Water for a robot's washing lance has to get from a hose block into the lance's foot, at 250 bar and up to 30 litres a minute. Both ends have sockets 17.5 mm in diameter and 10 mm deep. Take the floor of the foot's socket as datum, with its axis pointing up: the floor of the block's socket lies 137.2 mm up and 74.6 mm to the side, and the line has turned 75° towards that side by the time it enters. Everything is wet with mild cleaner, inside and out. Nothing but the link holds the block, which carries a swivel and the hose on a moving robot: about 3.7 kg with its share of the filled hose, centred some 240 mm from the mouth of the foot's socket. Design the link between them, 300 a year.

The two socket axes lie in one plane and meet, so a single 75° bend joins them and no fitting is needed that could leak. Stainless 316 suits the cleaner and can be welded into the sockets.

The tube is 17.46 mm outside, to slide into 17.5 mm, with 3 mm walls. That would leave only 0.04 mm of play, and drawn tube may come 0.1 mm oversize and not go in, so 10 mm at each end is turned to 17.4 mm before bending, which gives 0.1 mm. At 25 MPa the stress at the bore is 25 × (8.73² + 5.73²) / (8.73² − 5.73²) = 63 MPa, well below the yield of about 200 MPa. The 11.5 mm bore carries 30 litres a minute at under 5 m/s.

The tube also carries the block, swivel and hose. If a hard stop triples their weight, they bend it at the foot with 3 × 3.7 × 9.81 × 0.24 = 26 N m. Its section modulus at the turned end is 420 mm³, so that is 62 MPa, and 81 MPa with the 19 MPa that the pressure adds along the tube: still well below yield. Their bare weight gives 21 MPa, to and fro as the lance turns over, and the weld at the foot takes it all, so that weld is to be checked for cracks at every service.

I bend it to a radius of 55 mm, just over three diameters, which a tube with such a thick wall takes without flattening much. That leaves straight runs of 75 and 35 mm to the socket floors. Even the short one has 25 mm outside its socket for the weld and the bender's grip. Legs of the full length, though, would stand on both socket floors, and the welds could crack as they shrink. So each leg is 1.5 mm shorter, 73.5 and 33.5 mm, to leave a gap at each floor with the block in its place.

The part in CadQuery (millimetres):

```python
"""Feed pipe."""

import math

import cadquery as cq

PIPE_D = 17.462
PIPE_WALL = 3
PIPE_END = (17.4, 10)  # diameter and length of the turned ends
WELD_GAP = 1.5  # between the tube and each socket floor
FEED_LEGS = (75, 35)  # from the socket floors to the bend
FEED_BEND = 75
FEED_R = 55

bend = math.radians(FEED_BEND)
path = (
    cq.Workplane("XZ")
    .moveTo(0, WELD_GAP)
    .lineTo(0, FEED_LEGS[0])
    .tangentArcPoint(
        (FEED_R * (1 - math.cos(bend)), FEED_LEGS[0] + FEED_R * math.sin(bend)),
        relative=False,
    )
    .polarLine(FEED_LEGS[1] - WELD_GAP, 90 - FEED_BEND)
    .wire()
)

result = (
    cq.Workplane("XY", origin=(0, 0, WELD_GAP))
    .circle(PIPE_D / 2)
    .circle(PIPE_D / 2 - PIPE_WALL)
    .sweep(path)
)
for end in (0, 1):
    plane = cq.Plane(path.val().positionAt(end), normal=path.val().tangentAt(end))
    result = result.cut(
        cq.Workplane(plane)
        .circle(PIPE_D / 2 + 1)
        .circle(PIPE_END[0] / 2)
        .extrude(PIPE_END[1], both=True)
    )
```
